Background: a camera drone carries its flight battery on a platform above the hub, and users swap packs in the field.
- The platform stands on four 6 mm posts with M3 threads, at x ±86 and y ±40 mm from its centre.
- The battery weighs 2 kg. Landings reach 3 g, so 60 N.
- Packs are 55 to 70 mm wide and held by straps 20 or 25 mm wide. Straps must be able to run across the pack or along it, and must not slide off.
- Cables need ways through from below.
- Outdoor use; every gram counts.
- 300 are needed a year.

A flat platform with many openings is quickest to rout from sheet, so this is 2 mm phenolic laminate, 182 x 92 mm, just enough to surround the four posts.

For straps across the pack, each long edge has two notches 34 mm long and 8 mm deep, with 3 mm slots further in. Wide packs use the notches and narrow ones the slots, and either keeps a 25 mm strap from sliding off, though it can shift by up to 9 mm. Three 28 mm slots at each end take straps that run along the pack.

Two 20 mm holes, four small windows and four inner slots save mass, but pass cables only where the pack leaves them open, and one 70 mm wide covers all but the outer 2 mm of the windows. The battery's leads therefore come up through the long edges' 8 mm notches, which lie outside the pack and keep 9 mm free beside a 25 mm strap. The weakest section, near the middle, keeps about 50 mm of width. Treated as a beam between the posts, 60 N gives 60 × 172 / 8 = 1,290 N mm, or about 39 MPa.

The price of 2 mm is a soft deck: at 7 GPa it would sag about 4 mm under an evenly spread 2 kg. A stiff, strapped pack helps, but this needs a test.

CAD program (CadQuery, mm):

```python
"""Deck."""

import cadquery as cq

M3_CLEAR = 3.4
PLATE_T = 2
DECK_L, DECK_W, DECK_CORNER = 182, 92, 5
DECK_POST_X, DECK_POST_Y = 86, 40
STRAP_X, STRAP_L, STRAP_NOTCH, STRAP_Y, STRAP_W = 46, 34, 8, 30, 3
MID_NOTCH_L, MID_NOTCH = 26, 3
DECK_WINDOW_X, DECK_WINDOW_L, DECK_WINDOW_W = 10, 10, 14
DECK_SLOT_X, DECK_SLOT_Y, DECK_SLOT_L, DECK_SLOT_W = 19, 8, 22, 4
DECK_HOLE_D = 20
END_SLOTS_X, END_SLOT_L = (71, 77, 84), 28
ROUTED_R = 1.5


def mirrored(x, y):
    return [(x, y), (-x, y), (-x, -y), (x, -y)]


DECK_HOLES = mirrored(DECK_POST_X, DECK_POST_Y)


def deck_outline():
    return (
        cq.Workplane("XY")
        .box(DECK_L, DECK_W, PLATE_T, centered=(True, True, False))
        .edges("|Z")
        .fillet(DECK_CORNER)
        .pushPoints(mirrored(STRAP_X, DECK_W / 2))
        .rect(STRAP_L, 2 * STRAP_NOTCH)
        .cutBlind(PLATE_T)
        .pushPoints([(0, DECK_W / 2), (0, -DECK_W / 2)])
        .rect(MID_NOTCH_L, 2 * MID_NOTCH)
        .cutBlind(PLATE_T)
        .edges("|Z")
        .filter(lambda e: abs(e.Center().x) < STRAP_X + STRAP_L)
        .fillet(ROUTED_R - 0.1)
    )


def deck_windows(deck):
    return (
        deck.pushPoints(mirrored(STRAP_X, STRAP_Y))
        .slot2D(STRAP_L, STRAP_W)
        .cutBlind(PLATE_T)
        .pushPoints(mirrored(DECK_WINDOW_X, STRAP_Y))
        .rect(DECK_WINDOW_L - 2 * ROUTED_R, DECK_WINDOW_W - 2 * ROUTED_R)
        .offset2D(ROUTED_R)
        .cutBlind(PLATE_T)
        .pushPoints(mirrored(DECK_SLOT_X, DECK_SLOT_Y))
        .slot2D(DECK_SLOT_L, DECK_SLOT_W)
        .cutBlind(PLATE_T)
        .pushPoints([(STRAP_X, 0), (-STRAP_X, 0)])
        .circle(DECK_HOLE_D / 2)
        .cutBlind(PLATE_T)
        .pushPoints([(side * x, 0) for x in END_SLOTS_X for side in (1, -1)])
        .slot2D(END_SLOT_L, STRAP_W, 90)
        .cutBlind(PLATE_T)
    )


deck = deck_windows(deck_outline())

result = deck.pushPoints(DECK_HOLES).circle(M3_CLEAR / 2).cutBlind(PLATE_T)
```
